- The hub of a robot vacuum's side brush. It holds three bristle tufts and turns them over the floor at 130 rpm.
- Datum: the brush's axis at floor level.
- The shaft comes from above: shoulder at 20.5 mm, then a 4.2 mm square down to 16.6, with a pilot hole for one 2.2 mm screw from below.
- Tufts: 3.4 wide, 1.8 high. They leave the hub 29.6 from the axis and 6.6 above the floor, sloping down at 40 degrees.
- The hollow above is 22.5 high at a radius of 20, 18 at 32 and 8.5 at 43.
- Torque 0.025 N m, 0.12 stalled. Tufts catch on chair legs and cables.
- The owner changes it with a screwdriver.
- No two-material press; inserts can be laid in by hand.
- 100,000 a year.

Tufts that snag should swing aside instead of breaking off, so the hub is flexible TPU with three arms. The finished tufts are laid into the mould and the TPU is shot round them, which an ordinary press can do. About 5 mm of each tuft is buried in its arm.

The arms are 6 mm wide and curve down from the middle under the hollow's roof. They end 30.8 mm from the axis, close to the floor, so the free bristles start where they are needed.

The middle is a thin dome with a radius of 14.5 mm. A solid one would sink and cool slowly. Its core has a 4.3 mm square socket, 3.9 deep, for the shaft. At 0.12 N m the square's corners press into soft material, so the screw also clamps the socket's floor, 1.4 mm thick, up against the square's end. The square is as long as the socket is deep, so the shoulder only touches the hub's top and takes little of the clamping. The screw's head lies in a recess 2.2 mm deep, away from the floor.

Three small lugs stand out from the rim, between the arms. The mould is fed on one of them, so the gate's mark is off the smooth dome.

CAD program (OpenSCAD, mm):

```openscad
// Brush hub.

$fn = 96;
eps = 0.01;

DRAFT = 0.6;  // degrees, on ribs, bores and hidden walls
CLEAR = 2.5;  // for thread-forming screws of 2.2, 6.5 long
BRUSH_ARMS = 3;
BRUSH_R = 14.5;
low = 13;
high = 20.5;

ARM_LINE = [[9, 17], [20, 13.6], [29.6, 6.6]];  // r, z along the middle of an arm
TUFT_ROOT = [25.4, 10.1];
TUFT_SLOPE = 40;
TUFT_SECTION = [3.4, 1.8];
TUFT_SOCKET = 8;  // from the root to beyond the tip of the arm

// Points of the arc from a through b to c.
function arc(a, b, c, n = 32) =
    let (
        d = 2 * (a.x * (b.y - c.y) + b.x * (c.y - a.y) + c.x * (a.y - b.y)),
        m = [
            (a * a) * (b.y - c.y) + (b * b) * (c.y - a.y) + (c * c) * (a.y - b.y),
            (a * a) * (c.x - b.x) + (b * b) * (a.x - c.x) + (c * c) * (b.x - a.x)
        ] / d,
        r = norm(a - m),
        start = atan2(a.y - m.y, a.x - m.x),
        end = atan2(c.y - m.y, c.x - m.x),
        turn = d > 0 ? (end - start + 360) % 360 : -((start - end + 360) % 360)
    )
    [
        a,
        for (i = [1 : n - 1])
            let (t = start + turn * i / n) m + r * [cos(t), sin(t)],
        c
    ];

module around_arms() {
    for (k = [0 : BRUSH_ARMS - 1])
        rotate(360 * k / BRUSH_ARMS) children();
}

module dome() {
    rotate_extrude()
        polygon(concat(
            arc([5.5, low], [11.3, low + 2.3], [BRUSH_R, high]),
            arc([BRUSH_R - 1.7, high], [10.3, low + 3.8], [5.6, low + 2]),
            [[5.4, high], [0, high], [0, low]]
        ));
}

module arm() {
    p0 = ARM_LINE[0];
    p1 = ARM_LINE[1];
    p2 = ARM_LINE[2];
    rotate([90, 0, 0])
        linear_extrude(6, center = true)
            polygon(concat(
                arc(p0 + [2, 2], p1 + [1.1, 2], p2 + [1.2, 1.4]),
                arc(p2 - [1.2, 1.4], p1 - [1.1, 2], p0 - [0, 2.4])
            ));
}

module rim_block() {
    rotate(180 / BRUSH_ARMS)
        translate([12.9, -2.2, high - 2.8])
            cube([15.8 - 12.9, 4.4, 2.8]);
}

module tuft_socket() {
    translate([TUFT_ROOT.x, 0, TUFT_ROOT.y])
        rotate([0, TUFT_SLOPE, 0])
            translate([0, -TUFT_SECTION.x / 2, -TUFT_SECTION.y / 2])
                cube([TUFT_SOCKET, TUFT_SECTION.x, TUFT_SECTION.y]);
}

// A square pocket with rounded corners, narrowing downwards from the top.
module square_pocket(wide, r, floor_z) {
    depth = high - floor_z;
    c = wide / 2 - r;
    hull()
        for (x = [-c, c], y = [-c, c])
            translate([x, y, floor_z])
                cylinder(
                    h = depth + eps,
                    r1 = r - depth * tan(DRAFT),
                    r2 = r + eps * tan(DRAFT)
                );
}

difference() {
    union() {
        dome();
        around_arms() {
            arm();
            rim_block();
        }
    }
    around_arms() tuft_socket();
    square_pocket(4.3, 0.3, low + 3.6);
    translate([0, 0, low - 1]) cylinder(h = 3.2, d = 7.4);
    translate([0, 0, low - eps]) cylinder(h = high - low + 2 * eps, d = CLEAR);
}
```
